- Joins a roof's arm plate to its drive shaft, outdoors.
- Datum: the arm plate's inner face, on the shaft's axis; distances run inboard in mm.
- Shaft: 25 mm diameter from 0.5 to 40.5, where it steps up. Two opposite keys, 8 mm wide and 32 long, centred at 22.5, standing 3 mm proud. A groove at 4 takes a 25 mm retaining ring, which spreads to 34.2 mm when fitted.
- Arm plate: aluminium, 4.8 mm thick, with a 20 mm hole in the middle. It must come off and return to the same angle.
- A housing panel with a 45 mm hole surrounds the shaft from 34 to 37.5.
- Torque 130 N m, reversing.
- 2,000 a year.

Reversing torque loosens a joint that relies on friction. Four M6 screws at a radius of 25 mm would grip perhaps 90 N m, and 130 is needed. So two 6 mm dowels at the same radius carry it: 130 / 0.05 = 2,600 N each, about 100 MPa on the edge of the plate's holes. They also bring the plate back to its angle. Their holes are reamed through hub and plate together, at 5.98 mm, so the two remain a pair. The plate's holes are then opened to 6.03 mm, so that it slides off the dowels, which stay pressed in the hub.

That pattern gives a flange of 62 mm, 10 mm thick. Behind it the neck is 42 mm, which turns inside the panel's 45 mm hole and leaves nearly 5 mm of wall over the keyways.

A recess 36 mm wide and 4 mm deep in the flange lets the retaining ring spread and sit below the plate.

All of it is round, so it is turned from 420 stainless, then broached twice for the keys.

The model, in build123d:

```python
"""Hub, about the shaft's axis. z runs outboard, and the arm plate's inner face is at z = 49.5 (HUB_FACE): what lies d inboard of the plate is at z = 49.5 - d."""

import math
from build123d import *

CHEEK_X = 414.5
ROOF_X = 464
DOWEL_TIGHT = 5.98
HUB_Z = 9
HUB_FACE = ROOF_X - CHEEK_X
HUB_CIRCLE = 25
CLIP_Z = 45.5
SHAFT_KEYS = [(8, 7, 28, -34, 11), (8, 7, 32, 27, 8.5)]  # DIN 6885 keys: width, height, length, z of the middle, distance of the floor from the axis; the hub uses the second row, for two opposite each other
HUB = [(13, HUB_Z), (20.5, HUB_Z), (21, HUB_Z + 0.5), (21, HUB_FACE - 10), (30.5, HUB_FACE - 10), (31, HUB_FACE - 9.5), (31, HUB_FACE - 0.5), (30.5, HUB_FACE),
       (18, HUB_FACE), (18, CLIP_Z), (12.5, CLIP_Z), (12.5, HUB_Z + 0.5)]  # a DIN 471 ring of 25 spreads to 34.2
TOP = (Align.CENTER, Align.CENTER, Align.MAX)
OPPOSITE = [Location(), Rot(0, 0, 180)]


def polar(radius, count, start=0):
    return [(radius * math.cos(math.radians(start + 360 * k / count)), radius * math.sin(math.radians(start + 360 * k / count))) for k in range(count)]


def outline(points, radius=0):
    """A polygon; radius rounds all corners, or is a list with one for each."""
    turn = sum(a[0] * b[1] - a[1] * b[0] for a, b in zip(points, [*points[1:], points[0]]))
    with BuildSketch() as sketch:
        Polygon(*(points if turn > 0 else points[::-1]), align=None)
        for point, r in zip(points, radius if isinstance(radius, list) else [radius] * len(points)):
            if r:
                fillet(sketch.vertices().sort_by_distance(point)[0], r)
    return sketch.sketch


def holes(places, d, depth=12, over=0.5):
    with Locations(*[place * Pos(0, 0, over) for place in places]):
        Cylinder(d / 2, depth + over, align=TOP, mode=Mode.SUBTRACT)


def turned(points):
    revolve(Plane.XZ * outline(points), Axis.Z)


def within(frames, points, z=0, flip=False):
    """Places at (x, y) in each of the frames, at height z, looking up, or down if flipped."""
    return [frame * Pos(x, y, z) * Rot(180 * flip, 0, 0) for frame in frames for x, y in points]


HERE = [Location()]
HUB_HOLES, HUB_DOWELS = polar(HUB_CIRCLE, 2, 30) + polar(HUB_CIRCLE, 2, -30), polar(HUB_CIRCLE, 2, 90)


def keyway(width, height, length, z, floor):
    with Locations((0, 0, z)):
        Box(floor + height + 0.3, width, 4 * length, align=(Align.MIN, Align.CENTER, Align.CENTER), mode=Mode.SUBTRACT)


with BuildPart() as hub:
    turned(HUB)
    with Locations(*OPPOSITE):
        keyway(*SHAFT_KEYS[1])
    holes(within(HERE, HUB_HOLES, HUB_FACE), 6, 10, 0)
    holes(within(HERE, HUB_DOWELS, HUB_FACE), DOWEL_TIGHT, 10, 0)

result = hub.part
```
